Inside each hollow leg of a bin gripper, one rib above and one below stiffen an 80 mm hub that sits midway between the leg's sides, which are 480.5 mm apart. Ahead and behind, the leg's 2.28 mm wall and a 3 mm plate face each other 34.7 mm apart, both pierced by the hub. Clamping pushes the hub along its axis with 4.4 kN, once for every bin. The leg dips into fruit water, so none may stay on the ribs, and weight counts because it hangs from a robot. At four per gripper, 400 are made a year.

If the two ribs carried the push alone, 4.4 kN in the middle of 480 mm would bend them to about 430 MPa in a 3 mm gauge. So they have to work as webs, with the wall and the plate as flanges, and I weld them to both, to the sides and to the hub they touch. As webs they see little: 1.1 kN at each end on 34.7 × 3.04 mm is 10 MPa. The rib is a plain laser-cut strip of 304, which needs no paint in the water. Four 10 mm holes at ±50 and ±150 mm let the water through; they lie on the strip's middle line, where bending is least.

The model, in CadQuery:

```python
"""Hub rib."""

import cadquery as cq

T3 = 3.04
T5 = 4.76
LEG_HALF = 245
LEG_IN = 610
SIDE_T = T5
WALL_T = 2.28
LEG_ROOM = 2 * (LEG_HALF - SIDE_T)
DRAINS = [(x, 0) for x in range(-200, 201, 50)]
HUB_PLATE_Y = 647

result = (
    cq.Workplane("XY")
    .rect(LEG_ROOM, HUB_PLATE_Y - LEG_IN - WALL_T)
    .extrude(T3)
    .pushPoints(DRAINS[1::2])
    .circle(10 / 2)
    .cutThruAll()
)
```
